A dummy drone with a plastic body must accept a separate booster at its tail. This part is the socket between them. The datum is the body's rear face; one is made a year.

- Body: ABS, 56 mm outside at the rear face. Its bore is 46 mm across and 60 mm deep, with an M6 thread on the axis in the bottom, 17 mm deep.
- The socket, measured from this part's own rear face, is 38 mm across for the first 30 mm, then 30 mm across to a depth of 60 mm.
- It must be removable from the rear, so that another socket can be fitted.
- Room aft of the datum: 20 mm.
- Used in and out of fresh water. Keep it light, because the drone has to float.

The two bores and the body's seat leave a stepped sleeve, so turning suits it. I choose aluminium 6061: it holds a clean socket through repeated fitting, at a third of steel's weight. Anodising protects it in water.

The spigot is 45.7 mm across, 0.3 mm under the body's bore, so it slides out after the screw is removed. Its wall is 3.85 mm round the 38 mm bore. A 56 mm flange, 6 mm thick, matches the body's outside, seats on its rear face and sets the depth. A spigot of the bore's full 60 mm has no gap at the bottom, so if it is slightly long, or the bore slightly shallow, it holds the flange off. This one is therefore 59.5 mm long, which leaves a gap of 0.5 mm.

With the flange's 6 mm, a 60 mm deep socket leaves a 5.5 mm floor at the spigot's end. An M6 × 20 cap screw passes through a 6.6 mm hole there, crosses the 0.5 mm gap and takes 14 mm of the 17 mm thread in the body. Its 10 mm head is reached from the rear. It stands 6 mm into the socket's bottom, so a booster that uses the full depth needs a recess on its axis. The socket's rim is chamfered 0.5 mm, and the spigot's end 1 mm.

The model, in OpenSCAD:

```openscad
// Adapter.

$fn = 96;

M6_CLEAR = 6.6;
BREAK = 0.5;  // chamfer on turned edges
TAIL_D = 56;
ADAPTER_D = 46;
ADAPTER_IN = 59.5;  // the spigot ends 0.5 short of the bore's bottom, so that the flange seats
ADAPTER_FLANGE = 6;
ADAPTER_FLOOR = 5.5;
ADAPTER_BORES = [[38, 30], [30, ADAPTER_IN + ADAPTER_FLANGE - ADAPTER_FLOOR]];  // across, deep
ADAPTER_PLAY = 0.3;
eps = 0.01;

module adapter_outside() {
    spigot = (ADAPTER_D - ADAPTER_PLAY) / 2;
    rotate_extrude()
        polygon([
            [0, -ADAPTER_IN],
            [spigot - 2 * BREAK, -ADAPTER_IN],
            [spigot, 2 * BREAK - ADAPTER_IN],
            [spigot, 0],
            [TAIL_D / 2, 0],
            [TAIL_D / 2, ADAPTER_FLANGE - BREAK],
            [TAIL_D / 2 - BREAK, ADAPTER_FLANGE],
            [0, ADAPTER_FLANGE]
        ]);
}

module adapter() {
    mouth = ADAPTER_BORES[0][0] / 2;
    difference() {
        adapter_outside();
        translate([0, 0, -ADAPTER_IN - eps])
            cylinder(d = M6_CLEAR, h = ADAPTER_IN + ADAPTER_FLANGE + 2 * eps);
        for (bore = ADAPTER_BORES)
            translate([0, 0, ADAPTER_FLANGE - bore[1]])
                cylinder(d = bore[0], h = bore[1] + eps);
        // chamfer at the mouth of the bore
        translate([0, 0, ADAPTER_FLANGE - BREAK])
            cylinder(r1 = mouth, r2 = mouth + BREAK + eps, h = BREAK + eps);
    }
}

adapter();
```
